A robotic mower of 7.6 kg drives on two wheels and must climb 15° of wet lawn; this part gives one wheel its grip, and 40,000 are needed a year. The wheel's rim is of glass-filled polypropylene, about 74.5 mm in radius, and runs from z 21 to z 57 along the axle, where its outer shoulder rounds in towards a cap of 67 mm radius, whose edge reaches z 60. The axle lies 81 mm above the ground, the wheel arch begins at a radius of 85 mm, the motor peaks at 3 N m, and a knock can bring 224 N.

At the tread, 3 N m is 3 / 0.081 = 37 N, which must not turn the tyre on its rim. A thermoplastic elastomer moulded over the polypropylene bonds to it, so no glue or mechanical key is needed.

The skin is 3 mm thick and wraps over the outer shoulder to 0.5 mm from the cap. Lugs stand about 3.5 mm above it and reach the 81 mm radius, 4 mm clear of the arch.

There are two rows of twelve lugs, each 3.4 mm thick. The rows are offset by half a pitch, so a lug meets the ground every 15°, or 21 mm, and the wheel runs more evenly than on one row. The mould parts between the rows, at z 39, and each row draws its own way.

The part in CadQuery (millimetres):

```python
"""Tyre."""

import math
import cadquery as cq

AXLE_Z = 81
WHEEL_IN = 21
WHEEL_MIDDLE = 39
WHEEL_OUT = 60
TREAD_R = 77.5
TYRE_THICK = 3
LUGS = 12
LUG_THICK = 3.4
CAP_R = 67


def across(points, y0, y1):
    """A side profile of (x, z) points, drawn from y0 to y1."""
    return cq.Workplane("XZ", origin=(0, y0, 0)).polyline(points).close().extrude(y0 - y1)


def tread(grown):
    """The tyre's outer face as (radius, z), from the wheel's inner edge over the shoulder, grown outward."""
    shoulder = [
        (TREAD_R - 9 + (9 + grown) * math.cos(a), WHEEL_OUT - 12 + (12 + min(grown, 0)) * math.sin(a))
        for a in (math.radians(k * 15) for k in range(7))
    ]
    return [(TREAD_R + grown - 0.5, WHEEL_IN), (TREAD_R + grown + 0.2, WHEEL_MIDDLE), *shoulder]


def wheel_ring(grown, closing):
    """A ring under the tread's curve, closed through these points."""
    line = tread(grown)
    return (
        cq.Workplane("XZ")
        .moveTo(*line[0])
        .lineTo(*line[1])
        .lineTo(*line[2])
        .spline(line[3:], includeCurrent=True)
        .lineTo(*closing[0])
        .lineTo(*closing[1])
        .close()
        .revolve(360, (0, 0, 0), (0, 1, 0))
    )


top = AXLE_Z - 0.02
outer = [
    (TREAD_R - 2, WHEEL_MIDDLE),
    (top, WHEEL_MIDDLE),
    (top - 0.3, WHEEL_OUT - 12),
    (top - 3, WHEEL_OUT - 5),
    (TREAD_R - 6, WHEEL_OUT - 0.8),
    (TREAD_R - 6, WHEEL_OUT - 2.4),
    (TREAD_R - 2, WHEEL_OUT - 9),
]
inner = [
    (TREAD_R - 2, WHEEL_IN + 1),
    (top - 1.5, WHEEL_IN + 1),
    (top - 0.3, WHEEL_IN + 3),
    (top, WHEEL_MIDDLE),
    (TREAD_R - 2, WHEEL_MIDDLE),
]

tyre = wheel_ring(0, [(CAP_R + 0.5, WHEEL_OUT), (CAP_R + 0.5, WHEEL_IN)])
for row, start in ((outer, 0), (inner, 180 / LUGS)):
    lug = across(row, -LUG_THICK / 2, LUG_THICK / 2)
    for k in range(LUGS):
        tyre = tyre.union(lug.rotate((0, 0, 0), (0, 0, 1), start + k * 360 / LUGS))
tyre = tyre.cut(wheel_ring(-TYRE_THICK, [(0, WHEEL_OUT - TYRE_THICK), (0, WHEEL_IN)]))

result = tyre
```
